- Lower right part of a sliding keyboard tray: a mouse runs on it, on a glued pad of 170 x 190 mm. 150 a year.
- Datum: the outer face of the step wall on its left (x = 0), the tray's front edge (y = 0) and the shelf's top (z = 0).
- The step wall is 1.5 mm thick, reaches x = -1.5 and ends at z = 0, where it is welded on. It runs from y = 1.8 to 134.5; behind that the shelf's left edge is free.
- A rear wall's inner face lies at y = 205.5.
- The tray's flat floor lies below, from z = -22.3 to -20.8. It ends at x = 173.5 on the right and y = 1.5 in front.
- The tray's right side may not pass x = 175.
- One hand rests on it with 50 N; the wrist lies over the front edge.

A sheet with two edges turned down gives a flat top and its own supports. I fold it from 1.5 mm DC01, which welds to the walls round it.

The top runs from x = -1.5, under the whole thickness of the step wall, to 175, and back to the rear wall. The right and front flanges are 25.5 deep. They reach 3.2 mm past the floor's underside, so they cover its edges and can be welded to them.

With 50 N in the middle of the 176 mm span, a strip as wide as the step wall is long, 133 mm, bends with 50 × 176 / 4 = 2.2 N·m. Its modulus is 133 × 1.5² / 6 = 50 mm³, so the stress is 44 MPa.

The front edge has an inside radius of 7 for the wrist. The right flange is carried forward into that curve, to back the corner. Folding alone would leave a slot 1.8 mm wide between it and the end of the front flange, with cut edges where the hand lies. So the corner is filled with weld and ground flush with the curve, and on the right to the bend's outside radius of 3. Inside it stays square, because the floor's corner stands there; that leaves 0.9 mm of metal at the thinnest. On the left the curve falls away under the front end of the step wall, from y = 8.5 forward, and would leave a wedge open that is 3.3 mm high at y = 1.8. It is filled with weld and ground smooth too.

CAD program (FreeCAD, mm):

```python
"""Mouse shelf. The brief's datum lies at x = -185, y = -145, z = 825 here; the axes point the same way."""

import FreeCAD as App
import Part
from FreeCAD import Vector

TRAY_OUT, TRAY_T, TRAY_NOSE = 145, 1.5, 7
TRAY_X, TRAY_Y, TRAY_Z = (-495, -185, -10), (-TRAY_OUT, 62), (799.5, 825, 900)  # left, step, right; lower edge, shelf, deck


def block(x, y, z):
    """A box between limits along each axis."""
    return Part.makeBox(x[1] - x[0], y[1] - y[0], z[1] - z[0], Vector(x[0], y[0], z[0]))


(_, step, right), (front, rear), (low, top, _) = TRAY_X, TRAY_Y, TRAY_Z
left, end = step - TRAY_T, rear - TRAY_T

# Outside: the round front edge, then the right bend carried forward and down around the corner
shelf = block((left, right), (front, end), (low, top))
nose = [e for e in shelf.Edges if abs(e.CenterOfMass.y - front) < 0.01 and abs(e.CenterOfMass.z - top) < 0.01]
shelf = shelf.makeFillet(TRAY_T + TRAY_NOSE, nose)
bend = [e for e in shelf.Edges
        if e.CenterOfMass.x > right - 0.01 and e.CenterOfMass.y < end - 0.01 and e.CenterOfMass.z > low + 0.01]
shelf = shelf.makeFillet(2 * TRAY_T, bend)

# Inside it is square at the front corner, for the floor's corner
back = front + TRAY_T + TRAY_NOSE + 0.3
inside = block((left - 1, right - TRAY_T), (front + TRAY_T, back), (low - 1, top - TRAY_T))
nose = [e for e in inside.Edges
        if abs(e.CenterOfMass.y - front - TRAY_T) < 0.01 and abs(e.CenterOfMass.z - top + TRAY_T) < 0.01]
shelf = shelf.cut(inside.makeFillet(TRAY_NOSE, nose))

# Behind the corner the right flange has its inner bend radius
inside = block((left - 1, right - TRAY_T), (back, end + 1), (low - 1, top - TRAY_T))
bend = [e for e in inside.Edges
        if abs(e.CenterOfMass.x - right + TRAY_T) < 0.01 and abs(e.CenterOfMass.z - top + TRAY_T) < 0.01]
shelf = shelf.cut(inside.makeFillet(TRAY_T, bend))

wall_end = front + TRAY_T + 0.3  # the step wall's front end; weld fills the wedge under it
wedge = Part.Face(Part.makePolygon([
    Vector(left, wall_end, top),
    Vector(left, front + TRAY_T + TRAY_NOSE + 1, top),
    Vector(left, wall_end, top - 2 * TRAY_T - 0.5),
    Vector(left, wall_end, top),
])).extrude(Vector(TRAY_T, 0, 0))

result = shelf.fuse(wedge).removeSplitter()
Part.show(result)
```
